Upper body of a round robot floor cleaner, 50,000 a year. Millimetres from the body's centre on the floor, x forward.
- Closes at height 60 on a chassis of radius 150. Chassis towers end at height 53 at (104, ±87), (−20, ±135), (−131, ±34); 2.9 screws rise through them.
- Takes a lift-out bin, 126 wide, x −115 to 28, floor at 18, or 39.5 behind x −46.5. Its tabs, 16 wide at x −34, reach y ±67.3 and down to height 41.5. Owners drop it in blind.
- Foam rings below must touch the bin: 21 x 63 at x 8, 42 across at x −86.
- Lid and 2 mm front panel finish flush at height 70. Lid stubs, 4 across, turn at x 67, height 64.25, y ±83.5 to 87.5. The lid's necks, y ±67 to 83.5, hang through the shell and swing at up to 18.3 from that axis.
- Panel bosses, 4.8 across: (58, ±62.2), (58, ±88.4), (121, 0), (93, ±46). The panel also has a peg, 2 across, at (65, 0).
- Push latch, 7 across, at (−125.5, 0).
- Two side inserts, 2 mm thick, are glued in flush at height 70; pegs, 2 across, at (−35, ±118), (12, ±121).
- Two steel discs for the bin's magnets, 10 x 1, are glued in flush with the well's floor at (−38, ±25).
- Window 84 x 36 at x 93, lit from below.

The shell and the bin's well are one injection moulding in ABS, so there is no joint for dust to enter. Walls are 2 mm.

The bin must find its own way, so the well leans 3.7°: it stands 3 mm off the bin all round at the rim and only about 0.4 mm at the floor. A 5 mm radius on the step guides the bin's foot.

Both air openings are larger than the foam rings, 22.6 x 64.6 and 44 mm across. The foam passes through and seals on the bin itself.

The panel's seat lies 2 mm below the top. Under the window a 3 mm ledge leaves 30 x 78 mm for light. The lid's stubs drop into beds that are open above, which the front panel then closes, so the hinge needs no pin. Six bosses reach down to the chassis towers, and cups round the panel's bosses take its screws from below.

Four tabs inside the rim centre the shell in the chassis, with 0.2 mm of play. Carried up past the seam, that play would be a slit 0.2 mm wide and 1.7 mm deep between each tab and the rim, and the mould's steel can't be that thin. So a root joins each tab to the rim down to height 60. The tabs are 2.3 mm deep and start at height 64, within the sloping wall. At 3.3 mm deep and from height 63.5, they would leave a gap up to 0.8 mm high over their inner edge, and the mould's core couldn't draw out of it.

CAD program (CadQuery, mm):

```python
"""Top shell."""

import math
import cadquery as cq

RADIUS = 150
SEAM = 60
TOP = 70
WALL = 2
FIELD_R = 132  # the flat yellow field
CREST, SHOULDER = (142, 68.6), 63  # the rim's bevel runs from its crest down to this height
DRAFT, SHUT = 0.6, 3  # of walls; of edges along which a mould's halves shut on each other
CORNER = WALL / 2
GAP = 0.3  # round the panels
BAND_EDGE = [(-97, 98), (-91, 95.5), (-85, 92), (-79, 83), (-70, 75.5), (-50, 73), (-10, 78.5), (30, 89.5), (54, 98.5), (60, 100.5), (66, 101)]
LENS_EDGE = [(-75, 117.5), (-67, 114), (-45, 108), (-25, 107), (0, 109), (20, 114), (46, 124), (54, 127.5)]
LID_EDGE = 53.9
DISPLAY_X = 93
DISPLAY_L = 84
DISPLAY_W = 36
DECK = TOP - WALL
CLEAR_S = 2.4
BOSS_S = 4.8
PILOT_L = 2.3
BOSS_L = 5.8
TOWERS = [(104, 87), (-20, 135), (-131, 34)]
TOWER_TOP = 53
PANEL_SCREWS = [(58, 62.2), (58, -62.2), (58, 88.4), (58, -88.4), (121, 0)]  # four stand beside the lid's necks
DISPLAY_SCREWS = [(DISPLAY_X, 46), (DISPLAY_X, -46)]
INSERT_PEGS = [(-35, 118), (12, 121)]
GATE_PEG_D = 2
PANEL_PEG = (65, 0)
LID_SEAT = 66
HINGE_X, HINGE_Z, HINGE_Y, NECK_R, NECK_T, STUB_D, STUB_L = 67, 64.25, (67, 83.5), 14.3, 4, 4, 4
LATCH_AT = (-125.5, 0)
LATCH_D = 7
LATCH_SEAT = 64
LATCH_GRIP = 6
LEDGE = 3  # under the window's edge
MOUTH_X = 8
PORT = (14, 56)
MOUTH_TOP = 15.2
SEAL_W = 3.5
BIN_CORNERS = [((28, 63), 12), ((-52, 63), 30), ((-115, 24), 22)]
BIN_Z = (18, 60)
BIN_STEP = (-46.5, 39.5)
BIN_DRAFT = 1
WELL_LEAD = 5
WELL_PLAY, WELL_DRAFT, WELL_FOOT, GATE_AT = 3, 3.7, 15.2, (-20, 0)
HANDLE_X = -34
TAB_W, TAB_OUT, TAB_Z = 16, 3.2, 41.5  # the bin's finger tabs: width, inner face from the bin's side, lower end
STRIKE = (10, 1)
STRIKES = [(-38, 25), (-38, -25)]
FAN_X, FAN_Z, FAN_EYE = -86, (14, 36.5), 28


def tan(degrees):
    return math.tan(math.radians(degrees))


def group(*features):
    """Several features on one workplane."""
    return cq.Workplane().newObject([s for f in features for s in f.solids().vals()])


def both(feature):
    """Left-hand features and their mirror images."""
    solids = feature.solids().vals()
    return cq.Workplane().newObject(solids + [s.mirror("XZ") for s in solids])


def pairs(places):
    return [(x, s * y) for x, y in places for s in (1, -1)]


def prism(outline, z0, z1, draft=DRAFT):
    """An outline, true at z0, extruded to z1 and narrowing on the way."""
    feature = cq.Workplane(origin=(0, 0, z0)).placeSketch(outline).extrude(abs(z1 - z0), taper=draft)
    return feature if z1 > z0 else feature.mirror("XY", (0, 0, z0))


def post(at, d, z0, z1, draft=DRAFT):
    """A round boss or hole, d across at z0 and narrowing toward z1."""
    foot, way, high = cq.Vector(*at, z0), cq.Vector(0, 0, z1 - z0), abs(z1 - z0)
    if draft:
        return cq.Workplane(obj=cq.Solid.makeCone(d / 2, d / 2 - high * tan(draft), high, foot, way))
    return cq.Workplane(obj=cq.Solid.makeCylinder(d / 2, high, foot, way))


def pin(at, d, z0, z1):
    return post(at, d, z0, z1, 0)


def pilot(at, d, mouth, floor):
    """A cored hole that is d across where its screw or pin bites, 4 under the mouth."""
    return post(at, d + 8 * tan(DRAFT), mouth, floor)


def cross_pin(x, z, d, y0, y1):
    return cq.Workplane("XZ", origin=(x, y1, z)).circle(d / 2).extrude(y1 - y0)


def plan(x0, x1, y0, y1, r=0, grow=0):
    outline = cq.Sketch().push([((x0 + x1) / 2, (y0 + y1) / 2)]).rect(x1 - x0 + 2 * grow, y1 - y0 + 2 * grow).reset()
    return outline.vertices().fillet(r + grow).reset() if r else outline


def about(at, size):
    return at[0] - size[0] / 2, at[0] + size[0] / 2, at[1] - size[1] / 2, at[1] + size[1] / 2


def block(limits, z0, z1, r=0, grow=0, draft=DRAFT):
    """A rib, pad or pocket between limits x0, x1, y0, y1."""
    return prism(plan(*limits, r, grow), z0, z1, draft)


def rooted(solid, z, r=CORNER):
    """A hanging wall with a radius round its root, which runs out just inside the face at the height z."""
    ground = block((-RADIUS, RADIUS, -RADIUS, RADIUS), z + 0.02, z + 2 * WALL, draft=0)
    root = cq.selectors.BoxSelector((1 - RADIUS, 1 - RADIUS, z), (RADIUS - 1, RADIUS - 1, z + 0.04))
    return solid.union(ground).edges(root).fillet(r).cut(ground)


def rounded(corners):
    """A polygon of corners (point, radius)."""
    points = [at for at, _ in corners]
    outline = cq.Sketch().polygon(points + points[:1])
    for at, r in corners:
        if r:
            outline = outline.reset().vertices(cq.selectors.NearestToPointSelector(at)).fillet(r)
    return outline.reset()


def shifted(points, by):
    """A curve's points moved to its left."""
    near = zip(points[:1] + points[:-1], points, points[1:] + points[-1:])
    return [(p[0] - by * (b[1] - a[1]) / math.dist(a, b), p[1] + by * (b[0] - a[0]) / math.dist(a, b)) for a, p, b in near]


def field_plan(grow=0):
    """The waisted field between the two bands."""
    left = shifted(BAND_EDGE, grow)
    right = [(x, -y) for x, y in reversed(left)]
    outline = (
        cq.Workplane()
        .spline(left)
        .lineTo(RADIUS, left[-1][1])
        .lineTo(RADIUS, right[0][1])
        .lineTo(*right[0])
        .spline(right[1:], includeCurrent=True)
        .lineTo(-RADIUS, right[-1][1])
        .lineTo(-RADIUS, left[0][1])
        .close()
    )
    return cq.Sketch().face(outline.val()).circle(FIELD_R + grow, mode="i").reset()


def lens(grow, z0, z1):
    """The left insert."""
    edge = shifted(LENS_EDGE, -grow)
    outline = cq.Workplane().spline(edge).lineTo(edge[-1][0], RADIUS).lineTo(edge[0][0], RADIUS).close()
    sharp = cq.Sketch().face(outline.val()).circle(FIELD_R + grow, mode="i").reset()
    return prism(sharp, z0, z1, 0).edges("|Z").fillet(0.4 + grow)


def bin_plan(grow):
    outline = rounded(BIN_CORNERS + [((x, -y), r) for (x, y), r in reversed(BIN_CORNERS)])
    return cq.Sketch().face(outline.wires().val().offset2D(grow)[0])


def tub(grow, top, bottom, step, draft, crest, foot, r):
    """The bin's form: deep in front, shallow over the fan behind the step (x, z), with radii on the step's crest and foot and all round the floor."""
    (x, z), lean = step, (step[1] - bottom) * tan(BIN_DRAFT)
    side = rounded([((RADIUS, top + 1), 0), ((-RADIUS, top + 1), 0), ((-RADIUS, z), 0),
                    ((x - lean, z), crest), ((x, bottom), foot), ((RADIUS, bottom), 0)])

    def round_floor(edge):
        """Where the floor meets the walls: neither up the walls nor across the step."""
        at = edge.Center()
        across = abs(at.y) < 0.01 and abs(at.x - x) < 20
        return edge.BoundingBox().zmax < top - 1 and not across

    form = cq.Workplane("XZ", origin=(0, RADIUS, 0)).placeSketch(side).extrude(2 * RADIUS)
    return form.intersect(prism(bin_plan(grow), top, bottom - 1, draft)).edges().filter(round_floor).fillet(r)


def well(grow=0):
    """The room for the bin in the top shell, with a bay for each finger tab."""
    side, r, bay_floor = BIN_CORNERS[0][0][1], CORNER + grow, TAB_Z - 1.5 - grow
    room = tub(WELL_PLAY + grow, LID_SEAT, BIN_Z[0] - grow, (BIN_STEP[0] - 0.5 - grow, BIN_STEP[1] - GAP - grow), WELL_DRAFT, WELL_LEAD - grow, r + 0.5, r)
    bay = block(about((HANDLE_X, side), (TAB_W + 7, 2 * (TAB_OUT + WELL_PLAY + 1.3))), LID_SEAT, bay_floor, 3, grow, WELL_DRAFT)
    return room.union(both(bay.faces("<Z").edges().fillet(r)))


def dome(inset=0):
    """The top shell's outer form, or its room inside."""
    foot = SEAM - bool(inset)
    half = rounded([((0, foot), 0), ((RADIUS - inset, foot), 0), ((RADIUS - inset - 0.1, SHOULDER - inset / 2), 4 - inset),
                    ((CREST[0] - inset * 0.4, CREST[1] - inset), 1.5), ((FIELD_R + 1, TOP - inset), 0), ((0, TOP - inset), 0)])
    return cq.Workplane("XZ").placeSketch(half).revolve(360, (0, 0, 0), (0, 1, 0))


def recesses(grow, below):
    """The seats of lid, front panel and inserts, grown sideways and downward."""
    top = TOP + 1 if grow < WALL else DECK + 0.5
    field = prism(field_plan(grow), LID_SEAT - below, top, 0).cut(block((LID_EDGE + grow, RADIUS, -RADIUS, RADIUS), SEAM, DECK - below, draft=0))
    return group(field, both(lens(grow, DECK - below, top)))


def hinge_pocket():
    """The left stub's bed."""
    return block((HINGE_X - STUB_D / 2 - 0.15, HINGE_X + STUB_D / 2 + 0.15, HINGE_Y[1] - 1, HINGE_Y[1] + STUB_L + GAP), DECK + 0.1, HINGE_Z, draft=0)


cups = PANEL_SCREWS + DISPLAY_SCREWS
shell = dome().cut(dome(WALL)).union(recesses(GAP + WALL, WALL))
shell = shell.union(group(rooted(well(WALL), LID_SEAT - WALL), *[post(at, STRIKE[0] + 3.4, BIN_Z[0] - 1, WELL_FOOT) for at in (*STRIKES, GATE_AT)]))  # with pads under the strikes and the gate
shell = shell.union(group(*[post(at, BOSS_L + 0.3, DECK + 0.2, TOWER_TOP) for at in pairs(TOWERS)]))
shell = shell.union(group(*[post(at, 8.6, DECK - 1, SEAM) for at in cups], post(LATCH_AT, 12, LID_SEAT - 1, LATCH_SEAT - WALL),
                          post(LATCH_AT, LATCH_D + 3.4, LATCH_SEAT - 1, LATCH_SEAT - LATCH_GRIP)))
shell = shell.union(both(block((HINGE_X - STUB_D - 1.6, HINGE_X + STUB_D, HINGE_Y[1] + GAP, HINGE_Y[1] + STUB_L + WALL), DECK - WALL, HINGE_Z - STUB_D, draft=SHUT)))

# tabs that centre it in the chassis, each with a root that joins it to the rim down to the seam
tab = block((RADIUS - WALL - 2.5, RADIUS - WALL - 0.2, -0.7, 0.7), SHOULDER + 1, SEAM - 2.5)
root = block((RADIUS - WALL - 1, RADIUS - WALL + 0.2, -0.7, 0.7), SHOULDER + 1, SEAM)
for feature in (tab, root):
    shell = shell.union(group(*[feature.rotate((0, 0, 0), (0, 0, 1), 88 + k * 245 / 4) for k in range(4)]))

shell = shell.cut(recesses(GAP, 0)).cut(well())

# Openings: both air ports, the display, the hinges' necks
shell = shell.cut(group(
    block(about((MOUTH_X, 0), PORT), MOUTH_TOP, BIN_Z[0] + 1, 2, SEAL_W + 0.8, 0),
    pin((FAN_X, 0), FAN_EYE + 4 * SEAL_W + 2, FAN_Z[1] - 1, BIN_STEP[1] + 1),
    block(about((DISPLAY_X, 0), (DISPLAY_W - 2 * LEDGE, DISPLAY_L - 2 * LEDGE)), DECK - 3, TOP, 1, draft=0),
    both(block((HINGE_X - NECK_R - NECK_T - 1, HINGE_X + 3.6, HINGE_Y[0] - GAP, HINGE_Y[1] + GAP), LID_SEAT - 3, TOP, draft=0)),
))
shell = shell.cut(both(group(hinge_pocket(), cross_pin(HINGE_X, HINGE_Z, STUB_D + 0.3, HINGE_Y[1] - 1, HINGE_Y[1] + STUB_L + GAP))))
shell = shell.cut(group(
    *[post(at, BOSS_S + 0.6, DECK, SEAM + WALL) for at in cups],
    *[pin(at, CLEAR_S, SEAM, SEAM + 3) for at in cups],
    *[pilot(at, PILOT_L, TOWER_TOP, DECK - 1) for at in pairs(TOWERS)],
    *[pin(at, 2.2, DECK - 3, DECK) for at in pairs(INSERT_PEGS)],
    pin(PANEL_PEG, GATE_PEG_D + 1, DECK - 3, DECK),
    pin(LATCH_AT, 9, LATCH_SEAT, LID_SEAT),
    pin(LATCH_AT, LATCH_D + 0.1, LATCH_SEAT - LATCH_GRIP - 1, LATCH_SEAT),
    *[pin(at, STRIKE[0] + 0.3, BIN_Z[0] - STRIKE[1], BIN_Z[0]) for at in STRIKES],
))

result = shell
```
